A removable cover for the open side of a robot's cast upper arm. Students should see in through it. z runs along the shoulder axis, x towards the elbow axis at x = 160.

- The casting's edge runs from z = 80 at the shoulder, through 59 mid-way, to 77 at the elbow. The cover continues its skin: round ends of Ø99 and Ø86 at z = 80, narrowing to Ø90 and Ø79 at z = 109, with a slimmer waist.
- A roof inside the waist reaches z = 64.5 to 71.5.
- Six M2.5 screw faces at z = 84, each with a 5.3 recess 1.5 deep round its thread: radius 34 round the shoulder axis at 60°, 180° and 300°; 28.5 round the elbow's at 0°, 120° and 240°.
- Caps of Ø89 and Ø78 snap into Ø79 and Ø68 openings at z = 109, behind a 6 mm edge. Each has a 2.5 mm peg towards -x, at radius 42.4 and 36.9.
- No screws in sight. 150 a year.

Seeing in calls for a clear material, and 150 double-curved covers do not pay for a mould. I print it in tinted clear resin with a 2 mm wall.

Both ends thicken to 6 mm round the openings, which gives the caps' snaps an edge to hold. A blind hole beside each opening takes the cap's peg and stops it turning.

All six screws lie within the openings, so the caps hide them from the front. Each goes down a pillar of 8.4 mm that is tied to the thick rim by a rib. Left as clear as the wall, the pillars would show the screws from the side, and the brief wants none in sight: once the cover is cured, the sides of all six pillars are painted opaque in the casting's colour. Their feet and spigots stay bare, so the paint neither lifts the cover nor takes up the spigots' play. Under the head, 3 mm of resin is clamped straight onto the casting, so the thin skin is not bent. At the shoulder, a spigot of 5 mm diameter and 1.2 mm length enters each recess, and these three locate the cover. Its edge stays 0.3 mm off the casting, so print error there cannot hold the feet off their seats. With spigots at the elbow too, it could: the outermost two would stand 222.5 mm apart, where a usual 0.2% is 0.45 mm, and their play in the recesses would take only 0.3 mm. So the elbow's feet are plain. The farthest screw there is 188.5 mm from the shoulder's axis, where 0.2% is 0.38 mm; a 2.9 mm hole would give it only 0.2 mm to each side, so the elbow's three holes are 3.4 mm, which gives 0.45 mm. That also lets the elbow's end stand up to 0.45 mm to one side, so it is lined up with the casting by hand before its screws are tightened.

CAD program (CadQuery, mm):

```python
"""Upper arm cover."""

import math
import cadquery as cq

UPPER_ARM = 160
J2_LEAN = 30
COVER_WALL = 2
SEAM_GAP = 0.3
CAP_Z = 109  # face of the upper arm's cover, under the caps
ARM_DRUMS = [(0, [(51.5, 45), (80, 49.5), (CAP_Z, 45)]), (UPPER_ARM, [(44.5, 39.5), (78, 43), (CAP_Z, 39.5)])]
ARM_WAIST = [(15, 41.5, 52, 91), (55, 39, 49, 78), (100, 36.5, 47.5, 69), (145, 33, 46, 76)]  # x, half width, back, front
ARM_BLEND = 9
ARM_SEAM = [(-60, 80), (-20, 80), (12, 75), (45, 63), (85, 59), (122, 62), (155, 75), (180, 77), (215, 77)]  # x, z
CAP_D = {"shoulder": 89, "elbow": 78}
CAP_RIM = 5
CAP_COLLAR = 6
CAP_PEG, CAP_PEG_OUT = (2.5, 2), 2.9  # diameter and length of the peg that clocks a cap, and how far it stands outside the collar
LUG_SPIGOT = (5, 1.2)
ARM_SPIGOTS, ELBOW_HOLE = 3, 3.4  # only the first three feet, at the shoulder, have spigots; the elbow's screw holes leave room for print error
ARM_LUGS, ARM_LUG_Z = [(0, 34, a) for a in (60, 180, 300)] + [(UPPER_ARM, 28.5, a) for a in (0, 120, 240)], 84  # under the caps
CLEAR = {2.5: 2.9}


def curve(points, column=1):
    """The smooth curve through a few (x, y, ...) rows."""
    xs = [p[0] for p in points]
    terms = [(p[column] / math.prod(p[0] - x for x in xs if x != p[0]), [x for x in xs if x != p[0]]) for p in points]
    return lambda at: sum(weight * math.prod(at - x for x in others) for weight, others in terms)


def drum(profile, x0, dome):
    """Distance from a barrel about Z at x0, closed by a dome below its profile."""
    radius, low = curve(profile), min(z for z, _ in profile)

    def distance(x, y, z):
        r = radius(max(z, low - dome))
        return (((math.hypot(x - x0, y) / r) ** 4 + (max(low - z, 0) / dome) ** 4) ** 0.25 - 1) * r
    return distance


def waist(rows):
    """Distance from the bar of rounded section that runs between the upper arm's drums."""
    wide, back, front = (curve(rows, k) for k in (1, 2, 3))

    def distance(x, y, z):
        at = min(max(x, -20), UPPER_ARM + 20)
        half, past = (front(at) - back(at)) / 2, max(rows[0][0] - x, x - rows[-1][0], 0) / 25
        return ((abs(y / wide(at)) ** 3.5 + abs((z - back(at)) / half - 1) ** 3.5 + past ** 3.5) ** (1 / 3.5) - 1) * 1.3 * half
    return distance


def blended(radius, *bodies):
    """The bodies run into each other with a fillet."""
    def distance(*p):
        d = bodies[0](*p)
        for other in bodies[1:]:
            e = other(*p)
            d = min(d, e) - max(1 - abs(d - e) / (1.5 * radius), 0) ** 3 * radius / 4
        return d
    return distance


def lofted(rings, within=0.15):
    """A smooth solid through closed sections, each a list of as many points."""
    side = cq.Face.makeSplineApprox([[cq.Vector(*p) for p in ring + ring[:1]] for ring in rings], tol=within, minDeg=3)
    ends = [cq.Face.makeFromWires(cq.Wire.assembleEdges([e])) for e in side.Edges() if e.IsClosed()]
    return cq.Solid.makeSolid(cq.Shell.makeShell([side, *ends]))


def moved(p, way, by):
    return p[0] + way[0] * by, p[1] + way[1] * by, p[2] + way[2] * by


def landed(distance, p):
    """The point of a body's skin that is nearest to p, and the way that the skin faces there."""
    d = distance(*p)
    rise = [(distance(*moved(p, axis, 0.05)) - d) / 0.05 for axis in ((1, 0, 0), (0, 1, 0), (0, 0, 1))]
    steep = math.hypot(*rise)
    return moved(p, rise, -d / steep ** 2), [r / steep for r in rise]


def evenly(line, count):
    """So many points at even steps along a line of points."""
    run = [0]
    for a, b in zip(line, line[1:]):
        run.append(run[-1] + math.dist(a, b))
    spots, i = [], 1
    for k in range(count):
        s = run[-1] * k / (count - 1)
        while i < len(line) - 1 and run[i] <= s:
            i += 1
        spots.append(moved(line[i - 1], moved(line[i], line[i - 1], -1), (s - run[i - 1]) / (run[i] - run[i - 1])))
    return spots


def sections(distance, hinge, stations, count, points=64):
    """Evenly spaced sections of a body, from planes that fan about a line along Y. stations: (angle, reach, y) of a point inside each."""
    def edge(start, way):
        while (d := distance(*start)) < -0.01:
            start = moved(start, way, min(-d, 4))
        return start

    rings, turns = [], [2 * math.pi * k / points for k in range(points)]
    for angle, reach, y in stations:
        c, s = math.cos(math.radians(angle)), math.sin(math.radians(angle))
        middle = (hinge[0] - reach * c, y, hinge[1] - reach * s)
        rings.append([edge(middle, (c * math.cos(t), math.sin(t), s * math.cos(t))) for t in turns])
    for _ in range(5):
        rings = list(zip(*(evenly(line, count) for line in zip(*rings))))
        rings[1:-1] = [[landed(distance, [sum(v) / 4 for v in zip(a[k], c[k], b[k - 1], b[(k + 1) % points])])[0] for k in range(points)]
                       for a, b, c in zip(rings, rings[1:], rings[2:])]
    return [[(p, landed(distance, p)[1]) for p in ring] for ring in rings]


def walled(rings, wall, ends):
    """The loft through these sections, less a wall. ends: the axes (0 to 2) that its two flat ends face along."""
    kept = [ends[0], *[None] * (len(rings) - 2), ends[1]]
    return lofted([[moved(p, [0 if i == axis else v for i, v in enumerate(way)], -wall) for p, way in ring] for ring, axis in zip(rings, kept)])


def arm_shape():
    return blended(ARM_BLEND, waist(ARM_WAIST), *(drum(profile, x, 14) for x, profile in ARM_DRUMS))


def arm_sections():
    reach = lambda a: (abs(math.cos(math.radians(a)) / 80) ** 4 + (math.sin(math.radians(a)) / 46) ** 4) ** -0.25
    return sections(arm_shape(), (UPPER_ARM / 2 + 3, CAP_Z + 3), [(a, reach(a), 0) for a in range(0, 181, 3)], 84)


def arm_side(side, gap=0.0):
    """All that lies on the cover's side (1) or the casting's side (-1) of the upper arm's seam."""
    line = [(x, z + side * gap) for x, z in ARM_SEAM]
    return (
        cq.Workplane("XZ")
        .moveTo(*line[0])
        .spline(line[1:], includeCurrent=True)
        .lineTo(260, line[-1][1])
        .lineTo(260, side * 200)
        .lineTo(-100, side * 200)
        .lineTo(-100, line[0][1])
        .close()
        .extrude(120, both=True)
    )


def above(z):
    """All of the arm's surroundings from this height up."""
    return cq.Workplane("XY", origin=(-100, -100, z)).box(360, 200, 200 - z, centered=False)


def polar(r, angle, z=0):
    return r * math.cos(math.radians(angle)), r * math.sin(math.radians(angle)), z


ARM_COVER_TURN = 90 - J2_LEAN  # the cover is drawn leaning as in use, which is how it fits the printer

ends = [(0, "shoulder"), (UPPER_ARM, "elbow")]
rings = arm_sections()
room = cq.Workplane(obj=walled(rings, COVER_WALL, (2, 2))).cut(above(CAP_Z - CAP_COLLAR))
cover = (
    cq.Workplane(obj=walled(rings, 0, (2, 2)))
    .cut(room)
    .cut(above(CAP_Z))
    .cut(arm_side(-1, -SEAM_GAP))
)
for x, name in ends:
    cover = cover.cut(
        cq.Workplane("XY", origin=(x, 0, CAP_Z - CAP_COLLAR - 1))
        .circle(CAP_D[name] / 2 - CAP_RIM)
        .extrude(CAP_COLLAR + 2)
    )

# pillars, whose sides are painted opaque to hide the screws
pillar = (
    cq.Workplane("XY", origin=(0, 0, ARM_LUG_Z))
    .circle(8.4 / 2)
    .extrude(CAP_Z - 2 - ARM_LUG_Z)
    .union(
        cq.Workplane("XY", origin=(0, 0, CAP_Z - CAP_COLLAR + 0.5))
        .box(7, 6, CAP_COLLAR - 3, centered=(False, True, False))
    )
)
for x, r, a in ARM_LUGS:
    cover = cover.union(pillar.translate((r, 0, 0)).rotate((0, 0, 0), (0, 0, 1), a).translate((x, 0, 0)))

# the elbow's pillars end in plain feet
spigot_r, spigot_h = LUG_SPIGOT[0] / 2, LUG_SPIGOT[1]
foot = (
    cq.Workplane("XZ")
    .polyline([(0, 1), (3.6, 1), (3.6, 0), (spigot_r, 0), (spigot_r, 0.3 - spigot_h), (spigot_r - 0.3, -spigot_h), (0, -spigot_h)])
    .close()
    .revolve(360, (0, 0, 0), (0, 1, 0))
)
for x, r, a in ARM_LUGS[:ARM_SPIGOTS]:
    cover = cover.union(foot.translate(polar(r, a, ARM_LUG_Z)).translate((x, 0, 0)))

# screw holes, with room for the heads
pillar_top = cq.Workplane("XY", origin=(0, 0, CAP_Z - 2))
head_depth = CAP_Z - 2 - (ARM_LUG_Z + 3)
for lugs, d in ((ARM_LUGS[:ARM_SPIGOTS], CLEAR[2.5]), (ARM_LUGS[ARM_SPIGOTS:], ELBOW_HOLE)):
    cover = (
        cover.copyWorkplane(pillar_top)
        .pushPoints([(x + polar(r, a)[0], polar(r, a)[1]) for x, r, a in lugs])
        .cboreHole(d, 5.4, head_depth, head_depth + 4.5)
    )

# in the cover's face, for the pegs of the caps
cover = (
    cover.copyWorkplane(cq.Workplane("XY", origin=(0, 0, CAP_Z)))
    .pushPoints([(x - (CAP_D[name] / 2 - CAP_RIM + CAP_PEG_OUT), 0) for x, name in ends])
    .hole(CAP_PEG[0] + 0.3, CAP_PEG[1] + 0.5)
)

result = cover.rotate((0, 0, 0), (0, 0, 1), ARM_COVER_TURN)
```
